This bar ties the side plates of a small underwater vehicle together at the bottom of the bow, and leads are fastened along it. Measure x aft from the bow, y from the middle and z up from the ship's deck that the vehicle stands on.

The plates' inner faces are at y = 320 either side. Each has one 9 mm hole at x = 118, z = 20 for an M8 screw that reaches in to y = 288, and a groove 4 mm deep, from x = 74 to 166 and z = 9.9 to 28.1, with 6 mm corner radii.

Six cable ties are held by M5 screws from above, at (x, y): (100, -270), (136, -190), (105, -110), (136, 20), (108, 150) and (136, 200).

If the vehicle is driven sideways against a wall, up to 390 N presses along the bar. Keep 5 mm off the deck. Sea water; every gram must be floated. We build 12 a year.

With one screw an end, the bar would turn on its screws unless the grooves hold it. I rout it from 20 mm polypropylene plate, which floats and doesn't corrode.

It is 80 mm wide, enough to reach every tie position, and 648 mm long, so that its ends reach the bottom of the grooves. Plate thickness varies, so the last 6 mm of each end is milled down to 18 mm, for 0.2 mm of play, with a 1 mm lead-in.

A thread in the end of soft plastic would not hold an M8 screw for long. Each screw runs into a steel barrel nut, 25 mm inside the side plate's face. The nut's pocket is blind, 18 mm deep from the top of a plate that is just 20 mm thick. On a thicker or thinner one, its flat floor must still lie 2 mm above the underside, so that the nut rests in line with the screw.

Pressed endwise, the bar would buckle at about 1.7 kN (E = 1.3 GPa, 640 mm), four times the load. The tie threads are 11 mm deep and don't break through.

CAD program (CadQuery, mm):

```python
"""Bow floor bar."""

import cadquery as cq

WIDTH = 680
PLATE = 20
INSIDE = WIDTH / 2 - PLATE  # half the room between the side plates
FLOOR_Z = 20
FLOOR_TOP, FLOOR_UNDER = FLOOR_Z + PLATE / 2, FLOOR_Z - PLATE / 2
FLOOR_BARS = {"bow": (80, 160, 118)}  # front edge, rear edge, bolt
HOUSED = 4
TENON_T, TENON_L, TENON_LEAD = 18, 6, 1  # cut to size from the top, since the plate is sold 0.7 thick or thin
BARREL_IN = 25
BARREL_D = 12
BARREL_L = 16
TIE_THREAD = 11
PITCH = {5: 0.8}
CLEAR = {8: 9}
SIDES = (-1, 1)
TIES = {
    "port boom": (100, -270),
    "starboard boom": (108, 150),
    "bow array": (105, -110),
    "bow port": (136, -190),
    "bow starboard": (136, 200),
    "bow middle": (136, 20),
}


def tapped(d, depth):
    """Blind thread, drilled three pitches deeper."""
    core = round(d - PITCH[d] + 0.01, 1)
    bottom = depth + 3 * PITCH[d]
    return (
        cq.Workplane("XZ")
        .polyline([
            (0, 0), (d / 2, 0), (d / 2, -depth), (core / 2, -depth),
            (core / 2, -bottom), (0, -bottom - 0.3 * core),
        ])
        .close()
        .revolve(360, (0, 0), (0, 1))
    )


front, rear, bolt = FLOOR_BARS["bow"]
end = INSIDE + HOUSED

# The bar, with a tenon at each end
plate = (
    cq.Workplane("YZ", origin=(front, 0, 0))
    .polyline([
        (-end, FLOOR_UNDER), (end, FLOOR_UNDER),
        (end, FLOOR_UNDER + TENON_T), (end - TENON_L, FLOOR_UNDER + TENON_T),
        (end - TENON_L, FLOOR_TOP), (TENON_L - end, FLOOR_TOP),
        (TENON_L - end, FLOOR_UNDER + TENON_T), (-end, FLOOR_UNDER + TENON_T),
    ])
    .close()
    .extrude(rear - front)
    .edges("|X")
    .edges("<Y or >Y")
    .chamfer(TENON_LEAD)
)

# A nut that stands upright rests on its pocket's floor, in line with the screw.
plate = (
    plate.copyWorkplane(cq.Workplane("XY", origin=(0, 0, FLOOR_TOP)))
    .pushPoints([(bolt, side * (INSIDE - BARREL_IN)) for side in SIDES])
    .hole(BARREL_D + 0.2, (PLATE + BARREL_L) / 2)
)
screw_end = end - (BARREL_IN + 14 + HOUSED)
screw = (
    cq.Workplane("XY", origin=(bolt, 0, FLOOR_Z))
    .polyline([
        (0, end), (CLEAR[8] / 2, end), (CLEAR[8] / 2, screw_end), (0, screw_end - 0.3 * CLEAR[8]),
    ])
    .close()
    .revolve(360, (0, 0), (0, 1))
)
plate = plate.cut(screw).cut(screw.mirror("XZ"))

# Screw-eye ties
tie_hole = tapped(5, TIE_THREAD)
for x, y in TIES.values():
    plate = plate.cut(tie_hole.translate((x, y, FLOOR_TOP)))

result = plate
```
